This is the PH1 screwdriver (ISO 8764) of a pocket tool, one of 50,000 a year, which turns 180 degrees on a 4.97 mm barrel and fills 4.06 mm of the stack there. With the driver open, x from the barrel's axis to the tip and y to its back, a 2.5 mm pin stands at (-6.45, 4), and a leaf spring passes 5.39 mm from the axis, square to a line at 83 degrees from x, with a rib on that line, 0.55 mm high and 0.95 mm wide with 45 degree flanks, and its end 1.7 mm further toward the tip; both pin and spring lie half a turn round when the driver is shut. The spring must hold it open and shut, a fixed rest begins 43.7 mm out, the next tool has its nail grip at x = 22 to 24.5, and the driver gets wet.

A PH1 point needs a round shank, and the 4.06 mm layer allows one 3.86 mm across. Flutes and a thick tang can't be blanked from strip, so the driver is metal injection moulded in 420, its bore reamed, and hardened to 50 HRC. The four wings lie in and square to the mould's pull, so the flutes release.

The point is 1.27 mm across, with 0.48 mm wings. It ends at x = 43, short of the rest.

The tang is a round of 5.29 mm radius, on which the rib rides. A notch takes the rib when open, and a shoulder beside it stops on the spring's end. When shut, a flat set 4 degrees off lets the rib keep pressing the driver on to the pin. The nail spur peaks at x = 18.3, clear of the neighbour's grip, so a nail lifts one tool.

The model, in CadQuery:

```python
"""Cross driver."""

from math import acos, cos, degrees, radians, sin, tan
import cadquery as cq


def polar(r, angle, about=(0, 0)):
    return about[0] + r * cos(radians(angle)), about[1] + r * sin(radians(angle))


SWING = 180
TOOL_T = 1.8
TAB_T = 0.46
COVER_T = 1.21
LAYER = TOOL_T + TAB_T
BORE = 5.1
TANG_AT = (-16, -9)
BACK = -TANG_AT[1]
PIN_D = 2.5
PIN = (6.45, 4)
LEAF_GAP = 0.1
RIB_W = 0.95
RIB_BACK = 1.7
NOTCH_PLAY = 0.2
RAMP = 4
TAIL_LEAF = dict(t=0.76, seat=BACK - COVER_T, reach=13, rivet=4, angle=7, free=2, tip=1.7, width=7.2, rib=0.55)
SPINE = 7.2
KICK_Y = PIN_D / 2 - PIN[1]
STOP_PLAY = 0.06
KICK = (5.4, KICK_Y, 0.5)  # lies on the stop pin when closed
SPUR = [(21, SPINE - 1, 1), (16.9, SPINE - 1, 0.5), (18.3, 8.7, 0.5), (6, SPINE, 3)]
SHORT_L = 43
CROSS_T, CROSS_Y, CROSS_NECK = TOOL_T + LAYER, 3.2, 27
POINT_D, POINT_ANGLE, WING_T, CORE_D, FLUTE = 1.27, 26.5, 0.48, 0.95, ((3, 5.75), (5, 15))  # ISO 8764 PH1; a flute's lengths and slopes


def profile(corners):
    """Extrudes an outline to the tool's thickness: its corners are (x, y) or (x, y, radius)."""
    body = base.polyline([c[:2] for c in corners]).close().extrude(CROSS_T)
    for x, y, *radius in corners:
        if radius:
            body = body.edges(cq.selectors.NearestToPointSelector((x, y, 0))).fillet(radius[0])
    return body


def flat(leaf):
    """How far from its pivot a leaf's face passes."""
    return (leaf["seat"] - leaf["t"]) * cos(radians(leaf["angle"])) - leaf["reach"] * sin(radians(leaf["angle"]))


def notch(leaf, turn, behind=0.0, ahead=0.0):
    """The seat of a leaf's rib, with play behind or ahead: its other flank presses the piece on to its stop."""
    x, y = leaf["tip"] - RIB_BACK, flat(leaf) - leaf["rib"] - LEAF_GAP
    x0, x1 = x - RIB_W / 2 - behind + LEAF_GAP, x + RIB_W / 2 + ahead - LEAF_GAP
    seat = profile([(x0, y), (x1, y), (x1 + 1, y + 1), (x0 - 1, y + 1)])
    return seat.rotate((0, 0, 0), (0, 0, 1), turn - leaf["angle"])


TAIL_CAM = flat(TAIL_LEAF) - LEAF_GAP

base = cq.Workplane("XY", origin=(0, 0, -CROSS_T / 2))


def short_tool(corners, bore=BORE):
    """A blade on a tang with a ramp that holds it shut, and a notch and a shoulder that hold it open."""
    up = 90 - TAIL_LEAF["angle"]
    foot = polar(TAIL_LEAF["tip"] + STOP_PLAY, up - 90, polar(flat(TAIL_LEAF), up))
    ramp = (flat(TAIL_LEAF) - TAIL_LEAF["rib"]) * cos(radians(RAMP)) - RIB_W / 2 * sin(radians(RAMP))

    # the ramp is a flat on the cam, rounded into it at both ends
    round_r = TAIL_CAM / 2
    ease = degrees(acos((ramp - round_r) / (TAIL_CAM - round_r)))
    upper, lower = polar(TAIL_CAM - round_r, ease), polar(TAIL_CAM - round_r, -ease)
    cam = (
        base.moveTo(*polar(TAIL_CAM, ease))
        .threePointArc((-TAIL_CAM, 0), polar(TAIL_CAM, -ease))
        .threePointArc(polar(round_r, -ease / 2, lower), (ramp, lower[1]))
        .lineTo(ramp, upper[1])
        .threePointArc(polar(round_r, ease / 2, upper), polar(TAIL_CAM, ease))
        .close()
        .extrude(CROSS_T)
        .rotate((0, 0, 0), (0, 0, 1), up + SWING + RAMP)
    )
    blade = profile([(3.6, -3.7), KICK, *corners, (*polar((SPINE - foot[1]) / sin(radians(up)), up, foot), 0.5), polar(-1, up, foot)])
    return (
        cam.cut(notch(TAIL_LEAF, 0, ahead=NOTCH_PLAY))
        .union(blade)
        .cut(base.circle(bore / 2).extrude(CROSS_T))
    )


r, w, root = CROSS_T / 2 - 0.1, WING_T / 2, CORE_D / 2 / cos(radians(45)) - WING_T / 2
driver = short_tool([(14, KICK_Y, 4), (23, CROSS_Y - r - 0.1, 4), (CROSS_NECK, CROSS_Y - r - 0.1), (CROSS_NECK, CROSS_Y + r + 0.1), (24, CROSS_Y + r + 0.1, 3), *SPUR])

shank = (
    cq.Workplane("XY", origin=(0, CROSS_Y, 0))
    .polyline([(CROSS_NECK, 0), (CROSS_NECK, r), (SHORT_L - (r - POINT_D / 2) / tan(radians(POINT_ANGLE)), r), (SHORT_L, POINT_D / 2), (SHORT_L, 0)])
    .close()
    .revolve(360, (0, 0, 0), (1, 0, 0))
)
driver = driver.union(shank)

start = cq.Vector(SHORT_L, CROSS_Y, 0)
for length, slope in FLUTE:
    run = cq.Vector(-cos(radians(slope)), *polar(sin(radians(slope)), 45)) * length
    section = cq.Wire.makePolygon(
        [start + cq.Vector(0, y, z) for y, z in [(root, w), (3, w), (3, 3), (w, 3), (w, root)]],
        close=True,
    )
    flute = cq.Workplane(obj=cq.Solid.extrudeLinear(section, [], run))
    for turn in (0, 90, 180, 270):
        driver = driver.cut(flute.rotate((0, CROSS_Y, 0), (1, CROSS_Y, 0), turn))
    start = start + run

result = driver
```
